The front electronics of a spraying drone need a removable weather cover, which also carries a stereo camera on its nose. Measured from the point in the tray's rim plane that lies midway across and 4.5 mm above the rim's middle (x forward, z up), the rim is 300 mm wide from z = −84 to 75 mm, with a foam gasket 3.5 mm wide and 2.9 mm screws at y = ±153, z = −48 and 38, and at y = ±55, z = −87 and 78; boards and leads reach 50 mm forward. The 130 g camera needs a flat face 145 mm forward, where its M4 threads sit at y = ±34, z = −48 and its plug passes a 20 mm hole between them. Sun, rain, chemicals and daily washing act on it, and the yearly number is 40,000.

The cover lives in sun and spray, so I mould it in ASA, which weathers well without paint. The wall is 2.5 mm.

It is a single cup that narrows from the 300 mm rim to a 140 mm nose. Every side leans inward, the underside by about 2°, so it comes off a plain core. The top falls from z = 75 to −14 mm, which lets water run off and still leaves the boards their 50 mm.

The nose ends in a flat face for the camera, with a 20 mm hole for its plug and two 4.5 mm holes for screws from inside. No screw head is exposed there. Screwed on dry, the camera lets wash water creep behind it and through the three holes to the boards. So I bed it in a closed 3 mm bead of neutral-cure silicone that runs round all three holes, 4 mm outside their edges, and the screws are tightened while the bead is still wet. It is an alkoxy grade, which is safe on the camera's polycarbonate housing and gives off no acid that corrodes contacts. Whoever changes the camera cuts the old bead away and lays a new one.

Eight ears at the rim carry the fixing screws outside the gasket, so their holes can't leak into the bay. The holes are 3.6 mm for 2.9 mm screws, because this cover and the tray behind it are different plastics and don't shrink alike.

The part in CadQuery (millimetres):

```python
"""Nose cover. The tray's rim plane lies at x = 45, so x here is 45 more than the brief's."""

import math
import cadquery as cq


def polar(r, angle):
    return r * math.cos(math.radians(angle)), r * math.sin(math.radians(angle))


def grid(xs, ys):
    return [(x, y) for x in xs for y in ys]


def both(size):
    return -size, size


WALL = 2.5  # mouldings
CLEAR = {4: 4.5}  # clearance holes
Z = cq.Vector(0, 0, 1)
TRAY_RIM = 45
NOSE_ROWS, NOSE_EDGE = ((TRAY_RIM, 150, -84, 75, 6), (105, 141, -82, 58, 5), (150, 108, -80, 22, 4.5), (190, 70, -78, -14, 4.5)), 10
HOOD_SCREWS, HOOD_EAR_Y = grid(both(153), (-48, 38)), 55
HOOD_CLEAR = 3.6  # ISO 273 coarse, as cover and tray shrink unlike
VISION_Z, VISION_SCREWS = -48, both(34)


def hoop_section(x, half, z0, z1, power):
    """A full, rounded outline across x: power 2 is an ellipse, 6 nearly square."""
    mid, edges = (z0 + z1) / 2, []
    for high in (z1 - mid, z0 - mid):
        turns = [k * math.pi / 400 for k in range(401)]
        rise = [abs(math.sin(t)) ** (2 / power) if 0 < k < 400 else 0 for k, t in enumerate(turns)]
        fine = [cq.Vector(x, half * math.copysign(abs(math.cos(t)) ** (2 / power), math.cos(t)), mid + high * r) for t, r in zip(turns, rise)]
        run = [0]
        for a, b in zip(fine, fine[1:]):
            run.append(run[-1] + (b - a).Length)
        spots = [(sum(r <= s for r in run) - 1, s) for s in (run[-1] * k / 16 for k in range(1, 16))]
        points = [fine[0], *(fine[i] + (fine[i + 1] - fine[i]) * ((s - run[i]) / (run[i + 1] - run[i])) for i, s in spots), fine[-1]]
        ways = [Z * math.copysign(run[-1] / 16, way * high) for way in (1, -1)]
        edges.append(cq.Edge.makeSpline(points, tangents=ways, parameters=list(range(17)), scale=False))
    return cq.Wire.assembleEdges(edges)


def hood(rows, edge, inset=0):
    """A smooth cup along x through rows (x, half width, z0, z1, power); its flat end has a round edge. With inset: the room in it."""
    slope = lambda k, i: (rows[min(k + 1, len(rows) - 1)][i] - rows[max(k - 1, 0)][i]) / (rows[min(k + 1, len(rows) - 1)][0] - rows[max(k - 1, 0)][0])
    laid = [[r[0], *(r[i] + way * inset * math.hypot(1, slope(k, i)) for i, way in ((1, -1), (2, 1), (3, -1))), r[4]] for k, r in enumerate(rows)]
    laid[0][0] -= bool(inset)
    (x, half, z0, z1, power), radius = laid.pop(), edge - inset
    for angle in (10, 25, 40, 55, 70, 82):
        across, along = polar(radius, angle)
        laid.append([x - inset - polar(radius, 82)[1] + along, half - radius + across, z0 + radius - across, z1 - radius + across, power])
    steps = [math.hypot(b[0] - a[0], max(abs(v - u) for u, v in zip(a[1:4], b[1:4]))) for a, b in zip(laid, laid[1:])]
    rates = [[(v - u) / h for u, v in zip(a, b)] for a, b, h in zip(laid, laid[1:], steps)]
    slopes = [rates[0], *([2 * p * q / (p + q) if p * q > 0 else 0 for p, q in zip(a, b)] for a, b in zip(rates, rates[1:])), rates[-1]]
    sections = []
    for i in range(20):
        s, k = i * sum(steps) / 19, 0
        while k < len(steps) - 1 and s > steps[k]:
            s, k = s - steps[k], k + 1
        t, h = s / steps[k], steps[k]
        sections.append(hoop_section(*((1 + 2 * t) * (1 - t) ** 2 * a + t * (1 - t) ** 2 * h * p + t * t * (3 - 2 * t) * b + t * t * (t - 1) * h * q
                                       for a, b, p, q in zip(laid[k], laid[k + 1], slopes[k], slopes[k + 1]))))
    return cq.Workplane(obj=cq.Solid.makeLoft(sections))


def hood_screws(rows):
    """Round a cover's rim: y, z, and the way that the screw's ear points."""
    z0, z1 = rows[0][2:4]
    return [(y, z, 0 if y > 0 else 180) for y, z in HOOD_SCREWS] + [(y, z, way) for y in both(HOOD_EAR_Y) for z, way in ((z0 - 3, -90), (z1 + 3, 90))]


def hood_ears(rows, x, height):
    ear = cq.Sketch().push([(-3.2, 0)]).rect(12.6, 6.2).reset().vertices().fillet(3).reset()
    ears = [ear.moved(cq.Location((y, z, 0), (0, 0, 1), way)) for y, z, way in hood_screws(rows)]
    return cq.Workplane("YZ", origin=(x, 0, 0)).placeSketch(*ears).extrude(height, taper=1)


rows = NOSE_ROWS
edge = NOSE_EDGE

screw_holes = (
    cq.Workplane("YZ", origin=(TRAY_RIM, 0, 0))
    .pushPoints([(y, z) for y, z, _ in hood_screws(rows)])
    .circle(HOOD_CLEAR / 2)
    .extrude(WALL)
)

# the camera's bead of silicone runs round all three
holes = (
    cq.Workplane("YZ", origin=(rows[-1][0], 0, 0))
    .pushPoints([(0, VISION_Z)])
    .circle(20 / 2)
    .extrude(-(WALL + 1))
    .pushPoints([(y, VISION_Z) for y in VISION_SCREWS])
    .circle(CLEAR[4] / 2)
    .extrude(-(WALL + 1))
)

result = (
    hood(rows, edge)
    .union(hood_ears(rows, TRAY_RIM, WALL))
    .cut(hood(rows, edge, WALL))
    .cut(screw_holes)
    .cut(holes)
)
```
